- A soft silicone cover on a robot's wrist is slit on one side and closed by M2 screws across the slit. This part sits in one edge of the slit and receives a screw.
- Datum: the screw's axis, with 0 at the middle of the slit.
- A brass sleeve, 3 mm outside and 8 mm long, reaches from −4 to +4 mm. The part lies against its end at −4 mm.
- The M2 × 10 screw has its head at +4 mm, so its tip reaches −6 mm.
- The silicone is moulded round the part. At its thinnest the edge measures about 6 mm across the screw's axis, which lies 2.5 mm from the edge's inner face.
- The sleeve takes the screw's clamping force. The silicone feels only the push of a soft foam gasket and tugs by hand.
- Sweat and cleaning agents reach the slit.
- 4,500 a year.

A thread cut in silicone would tear out, so the screw needs a hard nut that spreads its pull. Sweat rules out plain steel, and a plated part would have bare metal in its thread. I use stainless 304 sheet, laser cut, then drilled and tapped M2.

The plate is 5 mm square, which fits the 6 mm edge: it ends flush with the inner face and has about 1 mm of silicone over it on the outside. Outside the 3 mm sleeve about 17 mm² of its face pulls on the silicone. The square shape stops it from turning in the rubber while the screw is driven. Corners of 1 mm radius avoid cutting into it.

At 1.5 mm thick it holds nearly four turns of the 0.4 mm pitch, enough for a screw that only closes a cover. It lies from −4 to −5.5 mm, so the screw's tip passes right through and uses the whole thread.

The model, in CadQuery:

```python
"""Skin nut plate. Spreads the screw's pull over the silicone of one edge.

z runs along the screw's axis toward its head; z = 0 is the plate's far face, at -5.5 mm from the middle of the slit.
"""

import cadquery as cq

CLOSURE_W = 5
CLOSURE_T = 1.5

plate = (
    cq.Workplane("XY")
    .rect(CLOSURE_W, CLOSURE_W)
    .extrude(CLOSURE_T)
    .edges("|Z")
    .fillet(1)
    .faces(">Z")
    .workplane()
    .hole(2)
)

result = plate
```
